A hardened gear holds a rubber spring in its cup, and a steel washer on the spring turns up to 35° either way against the gear. I need the plate that closes the cup, keeps the two in line and ends that travel.

Depths are from the gear's lip face. The cup is 25.6 mm in diameter, the lip 28.2 mm outside; you may notch the lip 0.7 deep. A groove 26.1 mm in diameter runs round the cup from 0.3 to 0.8 deep. The washer's hub, 13.2 mm in diameter, passes right through you. Its back, 24.4 mm in diameter, lies 0.9 deep and carries three lugs, 2.4 mm across, on a 10.5 mm radius at 120°, ending 0.1 deep. Another part sits 0.3 above the lip.

Radial load is about 350 N. Should the rubber let go, you carry 7 N·m. Greased. The gear cannot be deformed. Ninety a year.

The plate is both a bearing and a stop, and it must be the soft partner of a hard gear. Phosphor bronze does all three. The 13.25 mm bore runs on the hub over 0.8 mm: 350 / (13.2 × 0.8) = 33 MPa, acceptable for slow, greased movement.

Three curved slots, 2.6 mm wide, let the lugs travel 35° each way. If the rubber fails, each lug presses with 7,000 / (3 × 10.5) = 222 N on 0.7 mm of plate, or 132 MPa. Six dogs, 3 mm wide, pass that torque into notches in the lip at about 86 N each.

A plain 0.8 mm disc would have little seat in the cup, so a thin skirt reaches 0.5 mm further down, round the washer's rim.

The plate is turned, then its slots and dogs are milled. After it is laid in, a punch swages its edge into the gear's groove at three places, between the slots. No screw would fit under the part above.

CAD program (FreeCAD, mm):

```python
"""Alignment plate. The output gear's second bush, and the spring's stop. The gear's lip face is at z = -3.9, and the cup lies below it."""

import math
import FreeCAD as App
import Part
from FreeCAD import Vector

PILOT_PLAY = 0.05
WHEEL_Y = [(2.2, 4.1), (-0.3, 1.8), (-3.5, -0.7), (-10.2, -4.6)]
JOURNAL_PLAY = 0.05
CUP_R, LIP_R, LIP_TOP = 12.8, 14.1, -3.9
ALIGN_Y, ALIGN_T, ALIGN_SKIRT_R = (-5.2, LIP_TOP), 0.8, 12.35  # the plate's skirt reaches past the washer's rim and centres it in the cup
SWAGE_R = 13
SWAGE_W = 2.4
SWAGE_T = 0.35
SWAGE_MARK = (12.4, 0.5, 0.35)
SWAGE_TOP = -4.2  # of groove and lug
WIND_UP, STOP_R, STOP_D, STOP_PLAY = 35, 10.5, 2.4, 0.2
SPOKES, DOG_TURN, DOG_W, DOG_CORNER = [0, 120, 240], 16, 3, 0.8
DOGS = [spoke + side * DOG_TURN for spoke in SPOKES for side in (1, -1)]
STOPS = [spoke + 60 for spoke in SPOKES]
FLANGE_D = 13.2
ORIGIN, Z = Vector(0, 0, 0), Vector(0, 0, 1)


def polar(r, angle, z=0):
    a = math.radians(angle)
    return Vector(r * math.cos(a), r * math.sin(a), z)


def half_section(points):
    """The half section (r, z) of a turned piece."""
    return Part.Face(Part.makePolygon([Vector(r, 0, z) for r, z in points + points[:1]]))


def round_step(d, z0, z1):
    return Part.makeCylinder(d / 2, z1 - z0, Vector(0, 0, z0))


def dog(turn, z0, z1):
    """A dog on the alignment plate's rim, with its filleted root."""
    rim = CUP_R - PILOT_PLAY / 2
    w = DOG_W / 2
    lean = math.degrees(math.asin((w + DOG_CORNER) / (rim + DOG_CORNER)))
    centre = polar(rim + DOG_CORNER, lean, z0)  # of the root's fillet
    upper = [
        polar(rim, lean, z0),
        centre + polar(DOG_CORNER, 225 + lean / 2),
        Vector(centre.x, w, z0),
        Vector(math.sqrt(LIP_R**2 - w**2), w, z0),
    ]
    lower = [Vector(p.x, -p.y, p.z) for p in upper]
    outline = Part.Wire([
        Part.Arc(lower[0], Vector(rim, 0, z0), upper[0]).toShape(),
        Part.Arc(upper[0], upper[1], upper[2]).toShape(),
        Part.LineSegment(upper[2], upper[3]).toShape(),
        Part.Arc(upper[3], Vector(LIP_R, 0, z0), lower[3]).toShape(),
        Part.LineSegment(lower[3], lower[2]).toShape(),
        Part.Arc(lower[2], lower[1], lower[0]).toShape(),
    ])
    return Part.Face(outline).extrude(Vector(0, 0, z1 - z0)).rotated(ORIGIN, Z, turn)


def stop_slot(turn, z):
    """In the alignment plate, for the lug that rests at that angle."""
    half = WIND_UP - math.degrees(STOP_PLAY / 2 / STOP_R)
    w = (STOP_D + STOP_PLAY) / 2
    start, end = turn - half, turn + half
    inner, outer = STOP_R - w, STOP_R + w
    slot = Part.Wire([
        Part.Arc(polar(outer, start, z), polar(outer, turn, z), polar(outer, end, z)).toShape(),
        Part.Arc(polar(outer, end, z), polar(STOP_R, end, z) + polar(w, end + 90), polar(inner, end, z)).toShape(),
        Part.Arc(polar(inner, end, z), polar(inner, turn, z), polar(inner, start, z)).toShape(),
        Part.Arc(polar(inner, start, z), polar(STOP_R, start, z) + polar(w, start - 90), polar(outer, start, z)).toShape(),
    ])
    return Part.Face(slot)


swaged = True

(back, front), rim, (mark, wide, deep) = ALIGN_Y, CUP_R - PILOT_PLAY / 2, SWAGE_MARK
part = round_step(2 * rim, back, front)
part = part.multiFuse([dog(turn, WHEEL_Y[3][1], front) for turn in DOGS]).removeSplitter()
part = part.cut(round_step(2 * ALIGN_SKIRT_R, back, front - ALIGN_T))
part = part.cut(round_step(FLANGE_D + JOURNAL_PLAY, back, front))
for turn in STOPS:
    part = part.cut(stop_slot(turn, back).extrude(Vector(0, 0, -back)))
for turn in SPOKES if swaged else ():
    span = math.degrees(SWAGE_W / CUP_R)
    lug = half_section([(rim - 0.1, SWAGE_TOP - SWAGE_T), (SWAGE_R, SWAGE_TOP - SWAGE_T), (SWAGE_R, SWAGE_TOP), (rim - 0.1, SWAGE_TOP)])
    dent = half_section([(mark - wide / 2, front), (mark, front - deep), (mark + wide / 2, front)])
    lug, dent = [section.revolve(ORIGIN, Z, span).rotated(ORIGIN, Z, turn - span / 2) for section in (lug, dent)]
    part = part.fuse(lug).cut(dent)

result = part
Part.show(result)
```
